- Front shell of a tilting camera hood: shields the lens from rain and balls and holds the window.
- Datum: the tilt axis at the hood's middle.
- A ring ends 14 mm ahead of it: an octagon 166 wide and 164 high, corners cut by 24, wall 3. Its sides have 3.4 mm holes 9 mm ahead, at heights ±33 and ±51. Lugs on its lower slopes take 3 mm screws 20 mm ahead, 63 out, 77 down.
- Pivot housings, 56 mm square, sit inside both sides. Over them the ring's sides widen to discs 68 mm in diameter about the tilt axis, which reach 34 mm ahead.
- The lens is 92 mm in diameter, its front 115 ahead, its axis 6 above the middle.
- Window: glass disc 116 x 2.
- Everything must stay within 155 mm of the tilt axis.
- Outdoors; 20 a year.

The lens reaches 46 + 6 = 52 mm from the hood's middle, so the opening is 106 mm across. That leaves the 116 mm glass a ledge 5 mm wide. The glass goes in from the front, in a pocket 118 mm across and 2.5 mm deep, and lies dry on the ledge: the 1 mm gap round it takes elastic silicone, because nylon swells more with heat than glass does.

The ledge lies behind the glass because of balls. A football at 0.8 bar presses on the 106 mm opening with 0.08 x 8825 = 706 N. With the ledge in front, only the silicone would hold the glass, and its 735 mm² would shear at 0.96 N/mm², about where silicone tears. On the ledge the glass still bends to 1.21 x 0.08 x (53 / 2)² = 68 N/mm², where plain glass is good for 45. The window's designer is therefore asked for chemically toughened glass of the same size, good for some 150 N/mm², with its front 129.5 mm ahead of the tilt axis.

The face is 6 mm thick and lies 130 mm ahead, which leaves 9 mm between ledge and lens, and 12.5 mm between glass and lens. From there a round sleeve of 75 mm radius runs back and flows into the ring's octagon. Its front edge lies √(130² + 75²) = 150 mm from the axis, inside the limit even before it is rounded.

Walls are 2.5 mm. Tabs reach under the ring with eight heat-set M3 inserts, so the side screws can come out often without wearing a thread in nylon. Notches clear the pivots.

The flowing skin would need a costly mould, too much for twenty a year. It is sintered in PA12, standing on its end.

CAD program (build123d, mm):

```python
"""Hood front."""

import math
from build123d import *

JOINT_W = 56
BAND_HALF_L, BAND_HALF_W, BAND_TOP, BAND_BOTTOM, BAND_CORNER, BAND_WALL, BAND_DISC_D = 14, 83, 82, -82, 24, 3, 68
SLEEVE_R, HOOD_FRONT, HOOD_WALL, SEAM, WINDOW_D, WINDOW_T = 75, -130, 2.5, 0.2, 116, 2
HOOD_SCREW_X, HOOD_SCREWS_Z = 9, (-51, -33, 33, 51)
LUG_SCREW, LUG_DEPTH = (20, 63, -77), 3.5  # (x, y, z) where the heads of the lower screws bear, and how far inward of them the ring's lugs lie
TILT_FACE = BAND_HALF_W - BAND_WALL
X = Vector(1, 0, 0)
Y = Vector(0, 1, 0)
CUT = Mode.SUBTRACT
SIDES = (-1, 1)
CLEAR = {2: 2.4, 2.5: 2.9, 3: 3.4, 4: 4.5, 5: 5.5}


def facing(at, way, x=None):
    """The place at a point whose z runs along way."""
    return Plane(origin=at, z_dir=way, x_dir=x).location


def both_sides(half):
    """A symmetric outline from its right half."""
    return half + [(-p[0], *p[1:]) for p in reversed(half)]


def outline(points, plane=Plane.XY):
    """A sketch through points (u, v), or (u, v, radius) at a round corner."""
    with BuildSketch() as sketch:
        Polygon(*[p[:2] for p in points], align=None)
        for u, v, r in (p for p in points if len(p) == 3):
            fillet(sketch.vertices().sort_by_distance((u, v, 0))[0], r)
    face = sketch.face()
    return plane * (face if face.normal_at().Z > 0 else -face)


def turn(points, at=Location(), mode=Mode.ADD):
    """Revolves a profile of (diameter, z), or (diameter, z, radius), about the z of a place."""
    add(at * Solid.revolve(outline([(p[0] / 2, *p[1:]) for p in points], Plane.XZ), 360, Axis.Z), mode=mode)


def block(xs, ys, zs, mode=Mode.ADD, r=0, along=Axis.Z):
    spans = [sorted(span) for span in (xs, ys, zs)]
    box = Solid.make_box(*(b - a for a, b in spans), Plane(origin=[a for a, b in spans]))
    add(box.fillet(r, box.edges().filter_by(along)) if r else box, mode=mode)


def rod(d, at, way, length, mode=Mode.ADD):
    add(Solid.make_cylinder(d / 2, length, Plane(origin=at, z_dir=way)), mode=mode)


def hood_section(x, half_w, top, bottom, corner, wall=0):
    """An octagon with round corners across x, drawn in by wall."""
    w, high, low, c, r = half_w - wall, top - wall, bottom + wall, corner - 0.6 * wall, 16 - wall
    return outline(both_sides([(w - c, low, r), (w, low + c, r), (w, high - c, r), (w - c, high, r)]), Plane.YZ.offset(x))


BAND = (BAND_HALF_W, BAND_TOP, BAND_BOTTOM, BAND_CORNER)


def lug_screw(way, s):
    """Where a screw's head bears on the lower slope; z looks outward."""
    x, y, z = LUG_SCREW
    return facing((way * x, s * y, z), (0, s, -1), X)


def hood_band():
    with BuildPart() as band:
        extrude(hood_section(-BAND_HALF_L, *BAND), 2 * BAND_HALF_L)
        extrude(hood_section(-BAND_HALF_L, *BAND, BAND_WALL), 2 * BAND_HALF_L, mode=CUT)
    return band.part


def hood_tabs(way):
    """Notches a shell for the tilt pivots, and gives it the tabs that reach under the ring"""
    for s in SIDES:
        rod(BAND_DISC_D + 0.6, (0, s * (TILT_FACE - SEAM), 0), s * Y, 5, CUT)
        block((-JOINT_W / 2 - 0.4, JOINT_W / 2 + 0.4), (s * TILT_FACE, s * (TILT_FACE - 15)), (-JOINT_W / 2 - 0.4, JOINT_W / 2 + 0.4), CUT)
        for up in SIDES:
            low, high = up * (JOINT_W / 2 + 1), up * (HOOD_SCREWS_Z[-1] + 4)
            block((way * 4, way * 22), (s * (TILT_FACE - 6), s * TILT_FACE), (low, high))
            block((way * (BAND_HALF_L + SEAM), way * 22), (s * (TILT_FACE - 6), s * (TILT_FACE + 1.5)), (up * (BAND_DISC_D / 2 + 1), high))
        for z in HOOD_SCREWS_Z:
            rod(4, (way * HOOD_SCREW_X, s * TILT_FACE, z), -s * Y, 6, CUT)  # for a heat-set insert M3
        turn([(0, 0.1 - LUG_DEPTH), (8, 0.1 - LUG_DEPTH), (8, -1), (0, -1)], lug_screw(way, s))
        turn([(0, -4), (CLEAR[3], -4), (CLEAR[3], 0), (6.5, 0), (6.5, 3), (0, 3)], lug_screw(way, s), CUT)
    add(hood_band(), mode=CUT)


def hood_flare(wall, end):
    """The skin that flows from the band's octagon into the round sleeve."""
    start, flare, points, rows = -BAND_HALF_L - SEAM + bool(wall), (24, 60), 56, 19
    edge = hood_section(0, *BAND, wall).outer_wire()
    rim = sorted((math.atan2(p.Z, p.Y), math.hypot(p.Y, p.Z)) for p in (edge.position_at(k / 720) for k in range(720)))
    spokes = [min(rim, key=lambda p: abs(p[0] - math.pi * (2 * k + 1 - points) / points)) for k in range(points)]
    sections = []
    for x in (start + (end - start) * k / (rows - 1) for k in range(rows)):
        t = min(max((-x - flare[0]) / (flare[1] - flare[0]), 0), 1)
        share = t * t * (3 - 2 * t)
        radii = [(a, r + (SLEEVE_R - wall - r) * share - 2.4 * wall * t * (1 - t) * (r - SLEEVE_R + wall) / 26) for a, r in spokes]
        sections.append(Wire([Edge.make_spline([Vector(x, r * math.cos(a), r * math.sin(a)) for a, r in radii], periodic=True, parameters=list(range(points + 1)))]))
    return Solid.make_loft(sections)


face_t, pocket = 6, WINDOW_T + 0.5  # the pocket opens to the front, so that the ledge behind the glass takes a ball's push
with BuildPart() as hood:
    add(hood_flare(0, HOOD_FRONT))
    fillet(hood.faces().sort_by(Axis.X)[0].edges(), 6)
    add(hood_flare(HOOD_WALL, HOOD_FRONT + face_t), mode=CUT)
    turn([(0, -1), (WINDOW_D + 2, -1), (WINDOW_D + 2, pocket), (WINDOW_D - 10, pocket), (WINDOW_D - 10, face_t + 1), (0, face_t + 1)], facing((HOOD_FRONT, 0, 0), X), CUT)
    hood_tabs(-1)

result = hood.part
```
